Behind the chest of a toy robot sits a 38 kHz infrared receiver that must see a 940 nm remote and the light thrown back by a hand. Design the window in front of it. From outside it should look like a black lens.

The datum is the flat seat on the back of the chest plate. From there a round hole runs 4.4 mm forward to the plate's front face. It is 8.6 mm across at the seat and 8.4 mm at the front. From behind, a black tube closes on the seat. Its mouth has a pocket 9.55 mm across, whose floor lies 0.9 mm behind the seat; behind the floor the tube's bore is 8 mm.

Fingers will push on the window, and the robot gets dropped. We make 200,000 robots a year, with one such window each.

The window must pass 940 nm, look black and take knocks. An infrared grade of polycarbonate does all three, and moulding gives the shape in one shot.

It is a hollow cap, 8.2 mm across, so it enters the 8.4 mm hole freely. A flange 9.4 mm across and 0.9 mm thick fills the depth between the seat and the pocket's floor. The plate stops it in front and the tube presses it home, so it needs no cement that could smear the optical face.

The cap is 4.4 mm high, so the middle of its slightly domed front is level with the plate and the edge lies 0.5 mm deeper, out of a fingernail's reach. The front is 1.1 mm thick at its middle and the side about the same, which keeps sink marks off the lens and leaves room behind it. The gate is on the flange, where nobody sees it.

CAD program (build123d, mm):

```python
"""Sensor window."""

from build123d import *

WINDOW_D = 8.2
WINDOW_FLANGE = 0.9
WINDOW_RIM = 0.6
SENSOR_HIGH = 4.4
d = WINDOW_D
high = SENSOR_HIGH

r = d / 2
with BuildPart() as cap:
    with BuildSketch(Plane.XZ):
        with BuildLine():
            Polyline((0, high - 1.1), (r - 1.15, high - 1.4), (r - 1.05, -WINDOW_FLANGE), (r + WINDOW_RIM, -WINDOW_FLANGE), (r + WINDOW_RIM, 0), (r, 0), (r - 0.06, high - 0.5))
            TangentArc((0, high), (r - 0.06, high - 0.5), tangent=(1, 0))
            Line((0, high), (0, high - 1.1))
        make_face()
    revolve(axis=Axis.Z)

result = cap.part
```
